A flat fan wheel throws air outward in a low box. Two equal guides, half a turn apart, must collect the swirl and send half of the air to each end. Design the guide; 3,000 a year.

Datum: wheel axis on the deck, x lengthwise. The wheel's radius is 190 mm and it turns clockwise seen from above. The roof's underside is 141.5 mm above the deck, and the long wall's inner face is at y = 286.5. The deck reaches to x = -320. Round the axis the roof has an opening of 222 mm radius under a raised cone, whose underside is 153 mm above the deck at a radius of 206.

The guide also hangs the deck's middle from the roof beside that wall: the deck has 3.3 mm holes at (±20, 277.5) and the roof one at (0, 277.5). Its share is half of a 5 kg fan, shaking at 19 Hz. Other fixing points are yours. Keep at least 12 mm from the wheel, and let no air past the edges.

Clockwise swirl needs a passage that widens clockwise. So the guide comes nearest to the wheel at the left, with a nose of 25 mm radius about 16 mm from the rim, and opens from there to the long wall. Behind the nose an 80 mm straight tail runs toward the box's end and forms the inner side of the other stream's outlet.

Apart from a small plate on the nose, it is one strip of 1 mm galvanised steel, laser-cut flat, then rolled and folded. Tabs 15 mm wide turn over at top and bottom, only on three straight lengths, because a tab on a curve would buckle. Reliefs separate them from the curves.

The first pair of tabs lies along the wall and hangs the deck: two rivets below, one above. The middle pair is riveted at both ends, the tail's only to the deck. Elsewhere the edges stand 1 mm back from roof and deck, and sealant fills that gap. The first length stands 1 mm off the wall and is sealed there too.

The nose's upper edge reaches 16 mm inside the roof's opening, where the cone lies up to 12 mm above it. A bare edge there lets air spill over into the hollow behind the nose. So a half-round plate of 0.5 mm galvanised steel, 54 mm wide and 27 mm deep, lies on that edge, bedded in sealant there and under the roof, which it laps by at least 5 mm. About half of the plate lies under the roof, and the sealant easily holds its 4.5 g. It overhangs the nose by 1 mm, for a fillet of sealant, and stays 15 mm from the wheel. The cone's hollow above the plate, about 17 x 7 mm, only adds some 5% to the gap of 16 x 141 mm between nose and wheel.

CAD program (build123d, mm):

```python
"""Air guide."""

from math import radians, tan
from build123d import *

SHEET, BEND_R = 1, 1
FOLD = SHEET + BEND_R  # from an outside face to the end of its bend
RIVET_HOLE = 3.3
FILTER_H = 69
FOAM, FOAM_SQUEEZED = 5, 3.5  # gaskets below and above the filter that carries the box; here they only set its height
WIDTH = 575
HEIGHT = 210
FOOT = FOAM + FILTER_H + FOAM_SQUEEZED
TOP = FOOT + HEIGHT
DECK_Z = 145
TAB, TAB_HOLE, RELIEF = 15, 8, 2
GUIDE = (30, WIDTH / 2 - FOLD), 180, [60, (238, 80), 40, (70, 80), 10, (25, -160), 80]
GUIDE_H = TOP - SHEET - DECK_Z
GUIDE_GAP, HANGER_PITCH = 1, 40  # sealant fills the gap at a guide's edges; two rivets hang the deck's middle from its first tab
NOSE_R, NOSE_LIP, NOSE_PLATE_T = GUIDE[2][-2][0], 1, 0.5  # a plate closes the nose where it stands in the roof's opening
UP = (0, 0, 1)


def section(*corners, t=SHEET):
    """Section of a bent sheet from the corners of one face, metal on the left; a third number is an inner radius."""
    points = [Vector(c[:2]) for c in corners]
    with BuildSketch() as sketch:
        with BuildLine():
            here = points[0]
            for corner, point, following in zip(corners[1:], points[1:], points[2:]):
                way = (point - here).normalized()
                turn = way.get_signed_angle(following - point, Vector(UP))
                radius = (*corner, BEND_R)[2] + (t if turn > 0 else 0)
                flat = Line(here, point - way * radius * tan(radians(abs(turn) / 2)))
                here = JernArc(flat @ 1, way, radius, turn) @ 1
            Line(here, points[-1])
            offset(amount=t, side=Side.LEFT)
        make_face()
    return sketch.sketch


def curve(start, heading, steps):
    """The lines and arcs of a curved strip."""
    edges = [PolarLine(start, steps[0], heading)]
    for (radius, angle), length in zip(steps[1::2], steps[2::2]):
        arc = JernArc(edges[-1] @ 1, edges[-1] % 1, radius, angle)
        edges += [arc, Line(arc @ 1, arc @ 1 + (arc % 1) * length)]
    return edges


def tab_holes(lines):
    return [Pos(line @ 0.5 + (line % 0).rotate(Axis.Z, 90) * TAB_HOLE) for line in lines]


def grid(x, y, z=0, nx=2, ny=2):
    return [Pos(Z=z) * p for p in GridLocations(x, y, nx, ny)]


def circle(radius, count, z=0, start=0):
    return [Pos(Z=z) * p for p in PolarLocations(radius, count, start)]


def each(outer, inner):
    return [a * b for a in outer for b in inner]


UNDER = Rot(X=180)
DECK = Pos(Z=DECK_Z)
GUIDE_CURVE = curve(*GUIDE)
GUIDE_TABS = [GUIDE_CURVE[i] for i in (0, 2, -1)]
NOSE_AT = GUIDE_CURVE[-1] @ 0 + Vector(0, NOSE_R, 0)  # the middle of the nose's curve
HANGER_HOLE, MIDDLE_HOLE, TAIL_HOLE = tab_holes(GUIDE_TABS)
GUIDE_FEET = [*each([HANGER_HOLE], grid(HANGER_PITCH, 0, ny=1)), MIDDLE_HOLE, TAIL_HOLE]
GUIDE_RIVETS = each(each(circle(0, 2, DECK_Z - SHEET), GUIDE_FEET), [UNDER])
ROOF_RIVETS = each(circle(0, 2, TOP), [HANGER_HOLE, MIDDLE_HOLE])


def holes(place, fasteners, d):
    """The holes that these fasteners need in a piece at that place."""
    punch = Solid.make_cylinder(d / 2, 7, Plane.XY.offset(-4))
    return [place.inverse() * p * punch for p in fasteners]


def tabbed_strip(edges, tabs, height, gap=0):
    """A curved strip with a tab above and below some of its straights; its edges stand back from them by the gap."""
    with BuildPart() as strip:
        with BuildSketch(Plane.XY.offset(gap)):
            with BuildLine():
                add(edges)
                offset(amount=SHEET, side=Side.LEFT)
            make_face()
        extrude(amount=height - 2 * gap, dir=UP)
        for line in tabs:
            across = Plane(line @ 0.5, x_dir=(line % 0).rotate(Axis.Z, 90), z_dir=line % 0)
            with BuildSketch(across):
                with Locations((0, 0), (0, height)):
                    Rectangle(2 * FOLD, 2 * (FOLD + SHEET))
            extrude(amount=line.length / 2, both=True, mode=Mode.SUBTRACT)
            with BuildSketch(across):
                add(section((TAB, height), (0, height), (0, 0), (TAB, 0)))
            extrude(amount=line.length / 2 - RELIEF, both=True)
    return strip.part


with BuildPart() as guide:
    add(tabbed_strip(GUIDE_CURVE, GUIDE_TABS, GUIDE_H, GUIDE_GAP))
    with BuildSketch(Plane.XY.offset(GUIDE_H - GUIDE_GAP)):  # the nose's plate, cut apart and bedded in sealant
        with BuildLine():
            rim = CenterArc(NOSE_AT, NOSE_R + SHEET + NOSE_LIP, -90, 180)
            Line(rim @ 1, rim @ 0)
        make_face()
    extrude(amount=NOSE_PLATE_T, dir=UP)
    add(holes(DECK, GUIDE_RIVETS + ROOF_RIVETS, RIVET_HOLE), mode=Mode.SUBTRACT)

result = guide.part
```
